This plate closes the left side of a soldering robot's base and carries the bridge's left column. Measure y rearwards from the machine's middle and z up from the bench.

- Bottom plate, z 35 to 47: M5 edge threads at z 41, y −294, −144, 6, 156, 267.
- Two 12 mm cross plates: M5 edge threads at y −227 and 310, z 65, 108.5, 152.
- Column, flat on the outer face from y 162 to 316: M6 screws at y 177, 237, 297 and z 47, 100, 153, except the middle one; 5 mm dowels at y 192 and 282, z 126.
- Cleaner bracket, outside: M5 screws at y 82 and 144, z 151.
- Cover sheet, 1.5 mm: outer face upright at y −317.5 to z 115, sloping back at 40°, then level at z 167. M4 screws at z 43 and 105 in front, y −243, −88, 107, 284 on top.

The column brings 200 N down and 12 N·m sideways. Yearly need: 120.

The column lies flat over some of the screws that hold the base together, so every M5 head must sink below the outer face. I mill the plate from 12 mm 6061. Counterbores 5.5 mm deep hide the 5 mm heads and leave 6.5 mm of metal under them.

The same 12 mm gives the column's M6 screws a thread two diameters long. The 12 N·m acts over the 106 mm between the top and bottom rows, 113 N in all, which is little for M6. The dowel holes are 4.98 mm, so the pins press in and fix the column's place.

The outline follows the inside of the cover sheet: upright, 40° slope, level top, with 3 mm radii at both bends. M4 threads 9 mm deep sit in the middle of the front and top edges. Two through threads take the cleaner's bracket.

The model, in build123d:

```python
"""Left side plate."""

import math
from build123d import *

def grid(first, second):
    return [(a, b) for a in first for b in second]


def pair(half, middle=0):
    return (middle - half, middle + half)


def row(count, pitch, middle=0):
    return [middle + (k - (count - 1) / 2) * pitch for k in range(count)]


def polar(radius, angle):
    return (radius * math.cos(math.radians(angle)), radius * math.sin(math.radians(angle)))


PITCH = {2: 0.4, 3: 0.5, 4: 0.7, 5: 0.8, 6: 1.0, 8: 1.25, 10: 1.5}
CLEARANCE = {3: 3.4, 4: 4.5, 5: 5.5, 6: 6.6}
COUNTERBORE = {3: (6.5, 3.5), 4: (8, 4.5), 5: (9.5, 5.5), 6: (11, 6.5)}
THREAD_DEPTH = {3: 8, 4: 11, 5: 13, 6: 15}
PRESS = 0.02
LEAD_IN = 0.4
SHEET = 1.5
PLATE = 12
FRONT = -317.5
REAR = 316
FOOT_H = 35
KNEE_Z = 115
DECK_Z = 167
SLOPE_ANGLE = 40
SLOPE_LENGTH = (DECK_Z - KNEE_Z) / math.sin(math.radians(SLOPE_ANGLE))
SLOPE_TOP_Y = FRONT + polar(SLOPE_LENGTH, SLOPE_ANGLE)[0]
NOSE = FRONT + SHEET
FRAME_Z = DECK_Z - SHEET
EDGE_Z = FOOT_H + PLATE / 2
CROSS_Y, REAR_Y = -227, REAR - PLATE / 2
FLOOR_SCREWS = [(y, EDGE_Z) for y in (*row(4, 150, -69), 267)]
CROSS_SCREW_Z = row(3, 43.5, 108.5)
SIDE_SCREWS = FLOOR_SCREWS + grid((CROSS_Y, REAR_Y), CROSS_SCREW_Z)
FACE_SIDE_Z = (EDGE_Z + 2, 105)
LIP_Y = -243
DECK_SIDE_Y = (-88, 107, 284)
COLUMN_SCREWS = [p for p in grid(row(3, 60, 237), row(3, 53, 100)) if p != (237, 100)]
COLUMN_DOWELS, DOWEL_D = grid(pair(45, 237), [126]), 5
CLEANER_SIDE_SCREWS = grid((82, 144), [151])
WAYS = {"+X": (1, 0, 0), "-X": (-1, 0, 0), "+Y": (0, 1, 0), "-Y": (0, -1, 0), "+Z": (0, 0, 1), "-Z": (0, 0, -1)}
CUT = Mode.SUBTRACT
DOWN = (Align.CENTER, Align.CENTER, Align.MAX)


def seats(way, level, points):
    """Places on the face that looks along way and lies at level. Points give the other two coordinates, in the order x, y, z."""
    k = "XYZ".index(way[1])
    return [Location(Plane((*p[:k], level, *p[k:]), x_dir=(0, 1, 0) if k == 0 else (1, 0, 0), z_dir=WAYS[way])) for p in points]


def across(axis):
    return {"X": Plane.YZ, "Y": Plane.XZ, "Z": Plane.XY}[axis]


def pull(sketch, axis, span, mode=Mode.ADD):
    """Extrudes a sketch drawn across the axis, between the two ends of span."""
    way = Vector(WAYS["+" + axis])
    extrude(sketch.moved(Pos(way * min(span))), amount=max(span) - min(span), dir=way, mode=mode)


def prism(axis, span, corners, mode=Mode.ADD):
    """An outline extruded along the axis; a corner's third number is its radius."""
    with BuildSketch(across(axis)) as outline:
        Polygon(*[c[:2] for c in corners], align=None)
        for a, b, radius in [c for c in corners if len(c) == 3 and c[2]]:
            fillet(outline.vertices().sort_by_distance((a, b, 0))[0], radius)
    pull(outline.sketch, axis, span, mode)


def bore(places, d, depth):
    with Locations(*places):
        Cylinder(d / 2, depth, align=DOWN, mode=CUT)


def seat(places, d, depth):
    """A fitting bore with its lead-in."""
    bore(places, d, depth)
    with Locations(*places):
        Cone(d / 2, d / 2 + LEAD_IN, LEAD_IN, align=DOWN, mode=CUT)


def tapped(places, m, depth=None):
    """A blind thread, drilled three pitches deeper."""
    depth = depth or THREAD_DEPTH[m]
    bore(places, m, depth)
    bore(places, m - PITCH[m], depth + 3 * PITCH[m])


def clear(places, m, depth):
    bore(places, CLEARANCE[m], depth)


def sunk(places, m, depth):
    """A counterbored hole for a cap screw."""
    clear(places, m, depth)
    bore(places, *COUNTERBORE[m])


def beside(line, gap):
    """The line that runs gap to the left of a polyline."""
    normals = [Vector(a[1] - b[1], b[0] - a[0]).normalized() for a, b in zip(line, line[1:])]
    shifts = [normals[0], *[(m + n) / (1 + m.dot(n)) for m, n in zip(normals, normals[1:])], normals[-1]]
    return [(p[0] + gap * s.X, p[1] + gap * s.Y) for p, s in zip(line, shifts)]


side = -1

out, face = "-X" if side < 0 else "+X", side * PLATE
_, knee, crest, _ = beside([(FRONT, FOOT_H), (FRONT, KNEE_Z), (SLOPE_TOP_Y, DECK_Z), (REAR, DECK_Z)], -SHEET)
with BuildPart() as plate:
    prism("X", (0, face), [(NOSE, FOOT_H), (REAR, FOOT_H), (REAR, FRAME_Z), (*crest, 3), (*knee, 3)])
    sunk(seats(out, face, SIDE_SCREWS), 5, PLATE)
    bore(seats(out, face, COLUMN_SCREWS), 6, PLATE)
    seat(seats(out, face, COLUMN_DOWELS), DOWEL_D - PRESS, PLATE)
    tapped(seats("+Z", FRAME_Z, grid([face / 2], (LIP_Y, *DECK_SIDE_Y))), 4, 9)
    tapped(seats("-Y", NOSE, grid([face / 2], FACE_SIDE_Z)), 4, 9)
    if side < 0:
        bore(seats(out, face, CLEANER_SIDE_SCREWS), 5, PLATE)

result = plate.part
```
